We need the lower half of a small quadcopter's body. Heights are from the floor, x is forward from the centre.

- It closes against the upper half at z 16.5, whose 2.8 mm spigots reach down to z 15.6 at (0, ±13.2) and 11 mm outboard of each motor, along arms that run at 45° to x. A 1.4 × 4 mm tapping screw goes up into each spigot, and into a boss that ends at the seam 15 mm inboard of each motor.
- Four 7 mm motors at x ±33.5, y ±32.5 stand on it at z 6. Fitting a propeller pushes down with up to 65 N. Two 0.6 mm leads leave each motor's foot inward, and the cans need air.
- A battery of 40 × 20 × 7 mm, swelling by 0.7, slides in from the tail until its front is at x 16.9. The roof above it is at z 17.6, and a spring presses it down with 1 N. It must stay in, yet pull out by hand.
- Guard feet have 3.3 mm sockets under the motors, z 2.2 to 3.7. Their 1.4 × 4 mm tapping screws seat at z 1.3.
- Belly covers have 3 mm sockets at (16.1, ±9), (−8.4, ±9) and (−22, 0), down to z 5.4. Their 3.5 mm screws seat at z 4.7.
- The covers hold a recorder board, whose top is at z 7.1 and must be kept down, and whose chip needs 8 × 8 mm of room about x −1.5, up to z 8.35. The card's notch in the left side, 12.2 mm wide about x 0, is to be closed above z 6.4. The recorder's plug, 3.8 × 1.4 mm, goes up through the nose just ahead of the battery's bay. A foam pad of 6 × 3 mm over the camera is glued under the nose at z 13.2, from x 20.5 forward.
- The 3 mm lamps in the arms must show through. They lie along the seam, with their 3.8 mm rims from 22.5 to 21.5 mm inboard of each motor.

Yearly need: 100,000.

Motors, battery, guards and belly covers all bear on this shell, so it is one ABS moulding with 1.2 mm walls, thinned to about 1.0 round the motors, in a smoked translucent grade that lets the lamps show. The stubs outboard of the motors are solid round their screws, about 2.5 mm thick, and may show sink marks there.

The battery's floor is at z 9.3, which gives 8.3 mm under the roof: 7 for the pack, 0.7 for swelling, 0.5 for ribs and 0.1 of play. A tongue behind the bay carries three ribs. The first has a 30° front face, so a pull lifts the pack over it against the spring.

Each motor stands on a 2.9 mm boss. Round its 1.1 mm screw hole the boss has 5.7 mm², so 65 N gives 11 MPa. A swelling on the cup's inner side takes the two leads, and its funnel gathers them as the shells close. Four notches in each cup let air to the can.

A 3.1 mm peg under each cup enters the guard's foot. The belly's bosses are 2.8 mm across. Their screw holes end at z 8.7, which leaves 0.6 mm of plastic under the battery.

CAD program (CadQuery, mm):

```python
"""Lower frame. Along an arm, u counts outward from the rotor axis."""

import math
import cadquery as cq

POD_X, POD_Y = 33.5, 32.5  # rotor axes from the centre
ARM_ANGLE = 45
SEAM = 16.5  # where the two frames meet
LOW_WALL = 1.2
DRAFT = 1.0
LEAN = math.tan(math.radians(DRAFT))
PLAY = 0.1  # on each side of a moulded fit
SCREW_D = 1.4
PILOT_D, CLEAR_D, WELL_D, BOSS_D, SPIGOT_D = 1.1, 1.6, 2.9, 2.9, 2.8
SHORT_SCREW_L = 3.5
MOTOR_Z = 6.0
CUP_Z, CUP_STEP = 3.7, 7.7
CUP = [(4.0, CUP_Z), (4.6, CUP_Z + 0.5), (4.67, CUP_STEP), (5.1, CUP_STEP), (5.8, SEAM)]
CUP_ROOM = [(3.55, CUP_Z + LOW_WALL), (3.6, 8.4), (4.2, 9.0), (4.95, SEAM + 1.5)]
VENT_Z, VENT_W, VENT_ANGLE = 10.0, 2.7, 52
WIRE_WAY_U, WIRE_WAY_D = -3.4, 4.4  # the swelling on the cup's inner side, in which the motor's leads rise
WIRE_WAY = [(1.25, CUP_Z + LOW_WALL), (1.3, 8.8), (1.75, 11.5), (1.8, 14)]  # its inside, with a funnel that gathers them
PEG_Z, PEG_D = 2.2, 3.1  # carries the guard's foot
ARM_BELLY = [(-37, 6.15, 13.2), (-29, 5.5, 13.4), (-22, 4.9, 13.5), (-15, 4.3, 13.7), (-11, 4.0, 13.3), (-8, 3.7, 12.0), (-6, 3.4, 10.0), (-3.7, 3.0, 7.9)]
ARM_PADS, PAD_H = [(-22, -16), (-15.6, -11.5)], 0.25  # they run from the seam round the flank to the keel
ARM_SCREW_U, ARM_SEAT = -15.0, 15.5
STUB_END = 15.5
STUB_BELLY = [(3.7, 2.9, 7.9), (6.2, 3.2, 10.2), (8.5, 3.25, 12.1), (12, 3.2, 13.6), (STUB_END, 3.1, 14.3)]
STUB_SCREW_U, STUB_SEAT = 11.0, 14.5
LAMP_U, LAMP_D, LAMP_RIM_D, LAMP_RIM_H = -22.5, 3.0, 3.8, 1.0  # 3 mm LED
CRADLE_L, CRADLE_W = 3.3, 4.7
DISC_R = 15.2
DISC_SCREW_Y, DISC_SEAT, SPIGOT_Z = 13.2, 14.7, 15.6
BOARD_T = 0.8
PLUG_WAY_L, PLUG_WAY_W = 1.85, 4.6  # the slot in the nose through which the recorder's plug goes up
FLOOR_Z = 8.1
BAY_Z = FLOOR_Z + LOW_WALL
BAY_HALF_W, BAY_FRONT, BAY_REAR = 10.2, 17.2, -21.5
BAY_NOSE = BAY_FRONT + LOW_WALL
MOUTH_L, MOUTH_W = 1.5, 0.5  # lead-in of the side walls
TONGUE_TIP = -32.0
TONGUE_RIBS = [(-24.3, 30), (-26.4, 60), (-28.6, 60)]  # x, and the slope of the front face: the cell is drawn out over the first
TONGUE_RIB_L, TONGUE_RIB_H = 7.6, 0.5
FLOOR_WINDOW = (-15.6, 5.9, 8.0, 7.2)  # x, y, length, width
CHIN_TOP = 13.0
NOSE = {SEAM: [(17, 11.3), (19.5, 10.6), (23, 9.0), (27, 6.5), (30, 3.2), (31.1, 0)],
        CHIN_TOP: [(17, 9.8), (19.5, 9.0), (23, 7.1), (27, 5.0), (29.7, 2.6), (30.7, 0)]}
CHEEK_Z = 10.3
CHEEK = [(17, 8.4), (19, 7.6), (21, 6.0), (22.5, 4.2), (23.5, 2.0), (24, 0)]
BELLY_SEAT = 4.7
BELLY_BOSS_Z = 5.4
CAMERA_POSTS = [(16.1, 9.0), (16.1, -9.0)]
CASE_POSTS = [(-8.4, 9.0), (-8.4, -9.0), (-22.0, 0)]
CHIN_X = 25.6
CHIN_HALF_W = 4.7
CAMERA_W = 6.0
CAMERA_L = 3.7
CAMERA_X = CHIN_X - LOW_WALL - 2 * PLAY - CAMERA_L
PAD_L = 3.0
PAD_RECESS = 0.2
TRAY_HALF_W = 10.0
CARD_SLOT_W, CARD_SLOT_Z = 12.2, (4.55, 6.4)  # micro SD, 11 x 15 x 1 at its lip, which hangs lower than the socket
RECORDER_Z = 6.3
CHIP_X, CHIP_ROOM, CHIP_RECESS = -1.5, 8.0, 0.25  # the bay's floor is hollowed over the recorder's chip
RECORDER_STOPS = [(-3.6, 7.8), (-3.6, -7.8), (6.9, 7.8), (6.9, -7.8)]
ARM_AT = cq.Location((POD_X, POD_Y, 0), (0, 0, 1), ARM_ANGLE)  # the front left arm


def outline(plane, *runs):
    """A closed wire on a workplane. A run is a corner, or a list of points: three make an arc, more a spline."""
    sketch = plane
    for i, run in enumerate(runs):
        first, *rest = run if isinstance(run, list) else [run]
        sketch = sketch.lineTo(*first) if i else sketch.moveTo(*first)
        if len(rest) == 2:
            sketch = sketch.threePointArc(*rest)
        elif rest:
            sketch = sketch.spline(rest, includeCurrent=True)
    return sketch.close()


def loft(sections, ruled=False):
    return cq.Workplane(obj=cq.Solid.makeLoft([s.val() for s in sections], ruled))


def level(z):
    return cq.Workplane("XY", origin=(0, 0, z))


def station(x):
    return cq.Workplane("YZ", origin=(x, 0, 0))


def other_side(points):
    """The same run on the other side of the first axis, backward."""
    return [(a, -b) for a, b in reversed(points)]


def round_body(profile, x=0, y=0):
    """A round body about the upright through x, y, from its half section."""
    section = outline(cq.Workplane("XZ", origin=(x, y, 0)), (0, profile[0][1]), *profile, (0, profile[-1][1]))
    return section.revolve(360, (0, 0, 0), (0, 1, 0))


def rectangle(z, x0, x1, y0, y1, grow=0.0):
    return outline(level(z), (x0 - grow, y0 - grow), (x1 + grow, y0 - grow), (x1 + grow, y1 + grow), (x0 - grow, y1 + grow))


def block(x0, x1, y0, y1, z0, z1):
    """A drafted block, of these sizes at z0 and narrower toward z1."""
    face = rectangle(z0, x0, x1, y0, y1)
    if abs(z1 - z0) <= 2.5:  # low walls go without draft
        return face.extrude(z1 - z0)
    return loft([face, rectangle(z1, x0, x1, y0, y1, -LEAN * abs(z1 - z0))], ruled=True)


def pin(x, y, d, z0, z1):
    """A drafted pin or boss, d across at its free end z0 and wider toward z1."""
    return round_body([(d / 2, z0), (d / 2 + LEAN * abs(z1 - z0) * 0.6, z1)], x, y)


def pilot(x, y, z0, z1):
    """A tapping screw's hole, with a lead-in at its mouth z0."""
    way = math.copysign(1, z1 - z0)
    return round_body([(SCREW_D / 2 + 0.05, z0), (PILOT_D / 2, z0 + way * 0.3), (PILOT_D / 2, z1)], x, y)


def well(x, y, z0, seat, z1):
    """The well for a screw's head from z0 up to its seat, and the shank's hole on to z1."""
    return round_body([(WELL_D / 2 + LEAN * (seat - z0), z0), (WELL_D / 2, seat), (CLEAR_D / 2, seat), (CLEAR_D / 2, z1)], x, y)


def between(rows, at, column):
    """A size between two rows of a table."""
    a, b = next(((a, b) for a, b in zip(rows, rows[1:]) if at <= b[0]), rows[-2:])
    return a[column] + (b[column] - a[column]) * (at - a[0]) / (b[0] - a[0])


def even(rows, count):
    """Rows at even steps, on curves that pass through the given ones and never overshoot them."""
    steps = [math.hypot(b[0] - a[0], max(abs(v - u) for u, v in zip(a[1:], b[1:]))) for a, b in zip(rows, rows[1:])]
    rates = [[(v - u) / h for u, v in zip(a, b)] for a, b, h in zip(rows, rows[1:], steps)]
    slopes = [rates[0], *([2 * p * q / (p + q) if p * q > 0 else 0 for p, q in zip(a, b)] for a, b in zip(rates, rates[1:])), rates[-1]]
    out = []
    for i in range(count):
        s, k = i * sum(steps) / (count - 1), 0
        while k < len(steps) - 1 and s > steps[k]:
            s, k = s - steps[k], k + 1
        t, h = s / steps[k], steps[k]
        out.append([(1 + 2 * t) * (1 - t) ** 2 * a + t * (1 - t) ** 2 * h * p + t * t * (3 - 2 * t) * b + t * t * (t - 1) * h * q for a, b, p, q in zip(rows[k], rows[k + 1], slopes[k], slopes[k + 1])])
    return out


def inset(points, by):
    """An open run moved to its left by so much."""
    moved = []
    for k, (a, b) in enumerate(points):
        (a0, b0), (a1, b1) = points[max(k - 1, 0)], points[min(k + 1, len(points) - 1)]
        step = by / math.hypot(a1 - a0, b1 - b0)
        moved.append((a - (b1 - b0) * step, b + (a1 - a0) * step))
    return moved


def on_arm(u):
    """Where the front left arm's middle line is at u."""
    return (ARM_AT * cq.Location((u, 0, 0))).toTuple()[0][:2]


def lamp_seat():
    """The LED's seat along the arm, with play."""
    body, rim = LAMP_D / 2 + PLAY, LAMP_RIM_D / 2 + PLAY
    u0, u1 = LAMP_U - PLAY, LAMP_U + LAMP_RIM_H + PLAY
    section = outline(level(SEAM), (u0 - 2, 0), (u0 - 2, body), (u0, body), (u0, rim), (u1, rim), (u1, body), (u1 + 2, body), (u1 + 2, 0))
    return section.revolve(360, (0, 0, 0), (1, 0, 0))


def bowl_section(u, half, bottom, wall=0.0):
    """Runs on past the seam, where it is half wide."""
    half, side = half - wall, bottom + 1.9 + 0.6 * wall
    rim, knee = half + 0.05, half - 0.05 * (SEAM - side)
    return (
        station(u)
        .moveTo(-rim, SEAM + 1)
        .lineTo(-knee, side)
        .spline([(0, bottom + wall), (knee, side)], parameters=[0, 0.5, 1], includeCurrent=True)
        .lineTo(rim, SEAM + 1)
        .close()
    )


def bowl(rows, count, wall):
    """A lower arm's loft. Where its belly sweeps down to the cup, the wall lies beside it too."""
    rows = [(u, half, z + wall * 0.25 * max(13 - z, 0) ** 0.7) for u, half, z in rows]
    return loft([bowl_section(*row, wall) for row in even(rows, count)])


def lower_pads():
    """The arm's two pads, from the seam round to the keel."""
    rows = even(ARM_BELLY, 60)
    first, second = [
        loft([bowl_section(u, between(rows, u, 1), between(rows, u, 2), -0.8 * PAD_H) for u in (u0, (u0 + u1) / 2, u1)])
        for u0, u1 in ARM_PADS
    ]
    beyond = cq.Workplane("XY", origin=(-15, -0.5, 0)).box(40, 20, 60, centered=(True, False, True))
    return first.union(second).cut(beyond)


def lower_arm(wall=0.0):
    """One arm of the lower frame with its cup and stub; with a wall, the room inside."""
    arm = bowl(ARM_BELLY, 12, wall)
    if wall:
        return (
            arm.union(bowl([STUB_BELLY[0], STUB_BELLY[1], (STUB_SCREW_U - 2.9, *STUB_BELLY[2][1:])], 4, wall))
            .union(round_body([(r + LOW_WALL - wall, z - LOW_WALL + wall) for r, z in CUP_ROOM]))
            .union(round_body([(r + (LOW_WALL - wall) / 2, z - (LOW_WALL - wall)) for r, z in WIRE_WAY], WIRE_WAY_U))
        )
    r = WIRE_WAY_D / 2
    return (
        arm.union(bowl(STUB_BELLY, 7, wall))
        .union(lower_pads())
        .cut(level(SEAM).box(100, 40, 5, centered=(True, True, False)))
        .union(round_body(CUP))
        .union(round_body([(r - 0.6, CUP_Z + 0.2), (r, CUP_Z + 0.8), (r + 0.1, 11.5)], WIRE_WAY_U))
        .union(pin(0, 0, PEG_D, PEG_Z, CUP_Z + 0.5))
    )


def vents():
    """Four notches in a cup, through which the motor shows."""
    half = VENT_W / 2
    notch = outline(
        station(3.5),
        (half + 0.15, SEAM + 1),
        (-half - 0.15, SEAM + 1),
        [(-half, VENT_Z + 0.6), (-half + 0.18, VENT_Z + 0.18), (-half + 0.6, VENT_Z)],
        [(half - 0.6, VENT_Z), (half - 0.18, VENT_Z + 0.18), (half, VENT_Z + 0.6)],
    ).extrude(3.2)
    return [notch.rotate((0, 0, 0), (0, 0, 1), a) for a in (VENT_ANGLE, -VENT_ANGLE, 180 - VENT_ANGLE, VENT_ANGLE - 180)]


def lower_arm_room():
    """The hollow of a lower arm, less what stands in it."""
    middle = LAMP_U + LAMP_RIM_H / 2
    room = (
        lower_arm(LOW_WALL)
        .cut(pin(ARM_SCREW_U, 0, WELL_D + 1.5, SEAM - 0.5, 12))
        .cut(pin(ARM_SCREW_U, 0, BOSS_D, SEAM, SEAM - 1))
        .cut(pin(0, 0, BOSS_D, MOTOR_Z, CUP_Z))  # the motor stands on it
        .cut(block(middle - CRADLE_L / 2, middle + CRADLE_L / 2, -CRADLE_W / 2, CRADLE_W / 2, 13, SEAM - 0.5))
        .union(lamp_seat())
    )
    for notch in vents():
        room = room.union(notch)
    return room


def saucer(wall=0.0):
    """The front left quarter of the disc; with a wall, the room inside."""
    r = DISC_R - wall
    high = [(r + 0.03, SEAM + 1)] if wall else []
    section = outline(
        cq.Workplane("XZ"),
        (0, SEAM + bool(wall)),
        *high,
        (r, SEAM),
        [(r - 0.05, SEAM - 0.8), (r - 1.3 + 0.3 * wall, 13.5 + 0.75 * wall), (10.8, 12.3 + wall)],
        (0, 12.3 + wall),
    )
    return section.revolve(90, (0, 0, 0), (0, 1, 0))


def nose_section(z, edge, wall=0.0):
    edge = inset(edge + other_side(edge[:-1]), -wall)
    return outline(level(z), edge)


def bay_outline(z, wall, rear):
    """The bay's plan at z: its inside, or so much further out."""
    half, front = BAY_HALF_W + wall + LEAN * (z - BAY_Z), BAY_FRONT + wall + LEAN * (z - BAY_Z)
    r = 0.3 + wall
    k = r * (1 - math.sqrt(0.5))
    corner = [(front - r, half), (front - k, half - k), (front, half - r)]
    mouth = [(rear, half)] if wall else [(rear, half + MOUTH_W * (1 + 2 / MOUTH_L)), (rear + 2 + MOUTH_L, half)]
    return outline(level(z), *mouth, corner, other_side(corner), *other_side(mouth))


def bay(wall):
    z0, z1 = BAY_Z - (BAY_Z - FLOOR_Z) * wall / LOW_WALL, SEAM + (wall < LOW_WALL)
    rear = BAY_REAR - 2 * (wall < LOW_WALL)
    return loft([bay_outline(z0, wall, rear), bay_outline(z1, wall, rear + 0.3)], ruled=True)


def nose_room(wall=LOW_WALL):
    return loft([nose_section(CHIN_TOP + wall, NOSE[CHIN_TOP], wall * 0.85), nose_section(SEAM, NOSE[SEAM], wall * 1.1)], ruled=True)


def lower_quarter():
    """The front left quarter of the lower frame, outside the cell's bay."""
    room = (
        saucer(LOW_WALL)
        .union(lower_arm_room().val().moved(ARM_AT))
        .cut(block(-1, BAY_NOSE + 3, -1, BAY_HALF_W + LOW_WALL + 0.26, 11.5, SEAM + 2))  # in here the bay's wall is drafted the other way
    )
    boss = pin(0, DISC_SCREW_Y, WELL_D + 1.8, SEAM, 12).intersect(saucer(LOW_WALL / 2))
    quarter = (
        saucer()
        .union(lower_arm().val().moved(ARM_AT))
        .cut(room)
        .union(boss)
        .cut(bay_outline(11, LOW_WALL / 2, -1).extrude(7))
    )
    for x, y in ((0, DISC_SCREW_Y), on_arm(STUB_SCREW_U)):
        quarter = quarter.cut(round_body([(SPIGOT_D / 2 + PLAY, SPIGOT_Z), (SPIGOT_D / 2 + PLAY + 0.1, SEAM)], x, y))
    quarter = quarter.cut(well(0, DISC_SCREW_Y, 11.5, DISC_SEAT, SEAM)).cut(pilot(POD_X, POD_Y, PEG_Z, MOTOR_Z))
    for u, seat in ((ARM_SCREW_U, ARM_SEAT), (STUB_SCREW_U, STUB_SEAT)):
        quarter = quarter.cut(well(*on_arm(u), 11, seat, SEAM))
    return quarter


def nose():
    body = loft([nose_section(CHEEK_Z, CHEEK), *[nose_section(z, NOSE[z]) for z in (CHIN_TOP, SEAM)]], ruled=True)
    return body.cut(block(BAY_FRONT - 2, 40, -CHIN_HALF_W - 0.25, CHIN_HALF_W + 0.25, CHEEK_Z - 1, CHIN_TOP))


def lower_hull():
    """The cell's bay with the nose before it, the tongue behind it and the bosses under it."""
    hull = nose().cut(nose_room()).union(bay(LOW_WALL)).cut(bay(0))
    # The cell rides over the tongue's ribs, and its spring presses it down ahead of the first
    half = BAY_HALF_W + 0.3
    tongue = outline(
        level(FLOOR_Z),
        (BAY_REAR + 0.5, half),
        (BAY_REAR, half),
        [(TONGUE_TIP + 2, 4.1), (TONGUE_TIP, 0), (TONGUE_TIP + 2, -4.1)],
        (BAY_REAR, -half),
        (BAY_REAR + 0.5, -half),
    ).extrude(BAY_Z - FLOOR_Z)
    hull = hull.union(tongue)
    for x, angle in TONGUE_RIBS:
        ramp = TONGUE_RIB_H / math.tan(math.radians(angle))
        rib = outline(cq.Workplane("XZ"), (x - 0.75, BAY_Z), (x - 0.15, BAY_Z + TONGUE_RIB_H), (x + 0.15, BAY_Z + TONGUE_RIB_H), (x + 0.15 + ramp, BAY_Z))
        hull = hull.union(rib.extrude(TONGUE_RIB_L / 2, both=True))
    x, y, length, width = FLOOR_WINDOW
    windows = (
        level(FLOOR_Z)
        .pushPoints([(x, y), (x, -y)])
        .box(length, width, LOW_WALL, centered=(True, True, False))
        .edges("|Z")
        .fillet(0.8)
    )
    hull = hull.cut(windows)
    # A tab closes the recorder case's notch above the card
    hull = hull.union(block(PLAY - CARD_SLOT_W / 2, CARD_SLOT_W / 2 - PLAY, TRAY_HALF_W - LOW_WALL, TRAY_HALF_W, FLOOR_Z + 0.1, CARD_SLOT_Z[1]))
    # Bosses and stops for the camera housing and the recorder
    for x, y in CAMERA_POSTS + CASE_POSTS:
        hull = hull.union(pin(x, y, SPIGOT_D, BELLY_BOSS_Z, FLOOR_Z + 0.1))
        hull = hull.cut(pilot(x, y, BELLY_BOSS_Z, BELLY_SEAT + SHORT_SCREW_L + 0.5))
    for x, y in RECORDER_STOPS:
        hull = hull.union(pin(x, y, 1.1, RECORDER_Z + BOARD_T, FLOOR_Z + 0.1))
    hull = hull.cut(block(CHIP_X - CHIP_ROOM / 2, CHIP_X + CHIP_ROOM / 2, -CHIP_ROOM / 2, CHIP_ROOM / 2, FLOOR_Z, FLOOR_Z + CHIP_RECESS))
    # The recess for the camera's pad, and the way for the recorder's plug and leads
    x = BAY_NOSE + 0.15
    return (
        hull
        .cut(block(x + PLUG_WAY_L, CAMERA_X + PAD_L + PLAY, -CAMERA_W / 2 - PLAY, CAMERA_W / 2 + PLAY, CHIN_TOP, CHIN_TOP + PAD_RECESS))
        .cut(block(x, x + PLUG_WAY_L, -PLUG_WAY_W / 2, PLUG_WAY_W / 2, CHIN_TOP - 0.1, CHIN_TOP + LOW_WALL + 0.1))
    )


def make_lower_frame():
    front = lower_quarter()
    rear = front.mirror("YZ").cut(bay(LOW_WALL / 2))
    return (
        lower_hull()
        .add(front)
        .add(rear)
        .add(front.mirror("XZ"))
        .add(rear.mirror("XZ"))
        .combine()
    )


result = make_lower_frame()
```
